- Four motor leads, 4.5 mm thick each, run along the inside of a robot's forearm, which rolls by ±180°. They need an anchor at the wrist's neck, so that their twist doesn't reach the plugs beyond.
- Datum: the forearm's axis, at the floor of a round recess in the neck.
- The recess is 100 mm across and 9 mm deep. An 82 mm opening in its floor lets the leads through as an 11.5 mm bundle.
- Two M3 threads in the floor, 45.5 mm above and below the axis.
- The forearm tube's spigot fills the outer 3 mm of the recess.
- Load: twist, and a pull of about 10 N along the leads.
- Closed, dry space. 300 a year.

A strip across the opening gives the leads something to be strapped to, and leaves most of the hole free on either side. It is laser-cut from galvanised sheet, which needs no coating in a dry space.

The strip is 98.6 mm long with round ends, so it drops into the 100 mm recess with 0.7 mm to spare at each end. It is 12 mm wide and 1.5 mm thick. With low-headed M3 screws it stays nearly 3 mm clear of the tube's spigot.

In the middle a notch 2 mm deep and 16 mm long on each edge leaves a waist 8 mm wide. A cable tie round waist and bundle can't slide along the strip. This is also the weakest place: 10 N in the middle of a 91 mm span gives 10 × 91 / 4 / 3 = 76 N/mm², which the sheet bears.

Tumbling takes the burrs off the edges that tie and leads touch.

CAD program (FreeCAD, mm):

```python
"""Tie bar."""

import math
import FreeCAD as App
import Part
from FreeCAD import Vector

CLEARANCE = {3: 3.4, 4: 4.5, 5: 5.5, 6: 6.6, 8: 9, 10: 11, 12: 13.5, 16: 18}


def polar(r, angle):
    return r * math.cos(math.radians(angle)), r * math.sin(math.radians(angle))


def ring(pcd, count, start=0):
    return [polar(pcd / 2, start + k * 360 / count) for k in range(count)]


TIE_BAR, TIE_BAR_WAIST, TIE_BAR_T = (12, 98.6), (8, 16), 1.5  # the wrist's leads are tied to it, so that the twist of the forearm's roll doesn't reach the motors' plugs
TIE_BAR_HOLES = ring(91, 2, 90)


def rod(d, z0, z1, spots):
    return [Part.makeCylinder(d / 2, z1 - z0, Vector(x, y, z0)) for x, y in spots]


(width, length), (waist, high) = TIE_BAR, TIE_BAR_WAIST
r = width / 2
end = length / 2 - r
outline = Part.Wire([
    Part.LineSegment(Vector(r, -end, 0), Vector(r, end, 0)).toShape(),
    Part.Arc(Vector(r, end, 0), Vector(0, length / 2, 0), Vector(-r, end, 0)).toShape(),
    Part.LineSegment(Vector(-r, end, 0), Vector(-r, -end, 0)).toShape(),
    Part.Arc(Vector(-r, -end, 0), Vector(0, -length / 2, 0), Vector(r, -end, 0)).toShape(),
])
part = Part.Face(outline).extrude(Vector(0, 0, TIE_BAR_T))

cutters = rod(CLEARANCE[3], 0, TIE_BAR_T, TIE_BAR_HOLES)
for x in (-waist, waist):
    notch = Part.makeBox(waist, high, TIE_BAR_T, Vector(x - waist / 2, -high / 2, 0))
    upright = [e for e in notch.Edges if e.BoundBox.ZLength > TIE_BAR_T / 2]
    cutters.append(notch.makeFillet(1.5, upright))

result = part.cut(cutters).removeSplitter()
Part.show(result)
```
